A robot's largest joint drive has a friction clutch that lets its gear slip in a fall. This part ties the clutch's steel plates to the gear's fixed ring.

Datum: the fixed ring's front face, and the drive's axis.
- The fixed ring has eight blind holes, 6.2 mm across and 4 deep, on a 119 mm circle.
- Five plates, each 1 mm thick, lie from 3 to 8 mm in front of the datum. Their friction faces run from 109.4 to 129 mm across.
- Two of them must turn with this part. Each has 18 inward teeth, 5.8 mm wide, that reach in to 104 mm.
- The last plate, of bronze, rubs on this part.
- A ring that stays with the housing presses on the front of the pack. Its bore is 109.4 mm, and its skirt, 129.4 mm inside, reaches back round the pack to 1 mm in front of the datum.
- A flexing gear cup, 102 mm across, turns inside.
- Springs press the pack with 23 kN. The clutch slips at 990 N m; five of its six faces act through this part.
- It runs in gear grease.
- 12 a year.

Five sixths of 990 N m is 825 N m, and it must pass into the fixed ring within a few millimetres of depth. Eight pegs, 6 mm across and 3 high, stand in the ring's holes. Each takes 825 / 0.0595 / 8 = 1.73 kN, a shear of 61 MPa, which 42CrMo4 carries easily even if the pegs share unevenly. Steel is also the right partner for the bronze plate.

A flange 3 mm thick and 129 mm across fills the space up to the pack and gives the last friction face. In front of it a collar, 104 mm inside and 109 outside, carries the steel plates. Eighteen notches, 6 mm wide, leave their teeth 0.2 mm of play. The collar runs 0.5 mm past the pack. The bore clears the gear cup by 1 mm all round.

The ring is turned first. Pegs and notches are then milled from the solid, the pegs in one set-up so that all eight find their holes.

CAD program (build123d, mm):

```python
"""Root clutch hub. Its pegs stand in the circular spline, the gear's fixed ring, and its collar carries the inner plates, which are of steel.
z runs to the rear from the drive's output face; the datum, the fixed ring's front face, lies at z = 48."""

import math
from collections import namedtuple
from build123d import *

Stack = namedtuple("Stack", "front flange lip bearing hub thread seam motor shield")  # where each part ends or starts
Gear = namedtuple("Gear", "size ratio d width cup length boss boss_t pilot screws")  # catalogue sizes; length: from the cup's mounting face to the circular spline
Race = namedtuple("Race", "bore d ring seal lip screws")  # crossed roller bearing; ring: over its inner ring, whose lip has the output flange's threads
Spring = namedtuple("Spring", "d bore t cone shim_bore")  # two ring disc springs in series, under a DIN 988 shim
Pack = namedtuple("Pack", "collar face hub")  # the clutch: over its hub's collar, over the plates' faces, and the thickness of the hub's flange
PLATES = ("outer", "inner", "outer", "inner", "outer")
LINING_T, WEB_T, SHIELD_T, POST_H, BOARD_ROOM, COVER_T = 1, 3.5, 3, 4.5, 7.5, 10


class Drive(namedtuple("Drive", "name drum flutes flange stack gear race spring pack stator brake rear shield_pcd rear_screws out_screws lead rated peak rpm")):
    """One size of drum drive, and the levels that follow from its stack."""
    spline_z = property(lambda self: self.stack.hub + self.gear.length)
    pack_z = property(lambda self: self.spline_z - self.pack.hub - len(PLATES) * LINING_T)
    web_z = property(lambda self: self.spline_z + self.gear.width + LINING_T)
    stator_z = property(lambda self: self.web_z + WEB_T)
    board_z = property(lambda self: self.stack.shield + SHIELD_T + POST_H)
    end = property(lambda self: self.board_z + BOARD_ROOM)
    length = property(lambda self: self.end + COVER_T)


ROOT = Drive("Root", 146, 72, 130, Stack(0.5, 10, 16.5, 26, 14, 30.5, 41, 93.5, 94), Gear(40, 160, 135, 17, 102, 34, 64, 4, 32, (10, 50, 20)),
             Race(105, 139, 121, 127, 74, (6, 88, 12)), Spring(130, 113, 4, 1.8, 105), Pack(109, 129, 3), (80, 115), 70, 126.5, 120.5, (6, 136), (6, 110), 40.5, 430, 660, 10)
PLATE_TEETH, PLATE_NOTCH, PEGS, PEG_D, PEG_H = 18, 6, 8, 6, 3  # the plates' teeth; the hub's pegs in the circular spline
X, Y, Z = Vector(1, 0, 0), Vector(0, 1, 0), Vector(0, 0, 1)


def broken(points):
    """The corners of a section; a third number chamfers that corner."""
    corners = []
    for before, p, after in zip([points[-1], *points], points, [*points[1:], points[0]]):
        here = Vector(*p[:2])
        corners += [here + (Vector(*q[:2]) - here).normalized() * p[2] for q in (before, after)] if len(p) > 2 else [here]
    return [(c.X, c.Y) for c in corners]


def outline(points):
    """A closed sketch; a third number rounds that corner."""
    with BuildSketch() as sketch:
        turn = sum(a[0] * b[1] - a[1] * b[0] for a, b in zip(points, [*points[1:], points[0]]))
        Polygon(*(p[:2] for p in (points if turn > 0 else points[::-1])), align=None)
        for p in points:
            if len(p) > 2:
                fillet(sketch.vertices().sort_by_distance(Vector(*p[:2]))[0], p[2])
    return sketch.sketch


def pad(sketch, axis, start, end, mode=Mode.ADD):
    """Extrudes a sketch along x (drawn in y, z), y (drawn in x, z) or z."""
    plane = Plane.YZ.offset(start) if axis is X else Plane.XZ.offset(-start) if axis is Y else Plane.XY.offset(start)
    extrude(plane * sketch, abs(end - start), dir=axis * math.copysign(1, end - start), mode=mode)


def pocket(sketch, axis, start, end):
    pad(sketch, axis, start, end, Mode.SUBTRACT)


def turned(section):
    """Revolves a half section (r, z) about z."""
    revolve(Plane.XZ * outline(broken(section)), Axis.Z)


def plate_teeth(d, width):
    """The clutch plates' teeth, or their notches, across that diameter."""
    with BuildSketch() as sketch, PolarLocations(d / 2, PLATE_TEETH):
        Rectangle(2 * PLATE_NOTCH, width)
    return sketch.sketch


def peg_circle(size):
    return (size.pack.collar + size.pack.face) / 2


def clutch_hub_section(size):
    (collar, face, flange), bore = size.pack, size.gear.cup / 2 + 1
    return [(bore, size.pack_z - 0.5, 0.3), (collar / 2, size.pack_z - 0.5, 0.3), (collar / 2, size.spline_z - flange), (face / 2, size.spline_z - flange), (face / 2, size.spline_z), (bore, size.spline_z)]


size = ROOT

with BuildPart() as hub:
    turned(clutch_hub_section(size))
    pocket(plate_teeth(size.gear.cup, PLATE_NOTCH), Z, size.pack_z - 0.5, size.spline_z - size.pack.hub)
    with BuildSketch(Plane.XY.offset(size.spline_z)), PolarLocations(peg_circle(size) / 2, PEGS):
        Circle(PEG_D / 2)
    extrude(amount=PEG_H)

result = hub.part
```
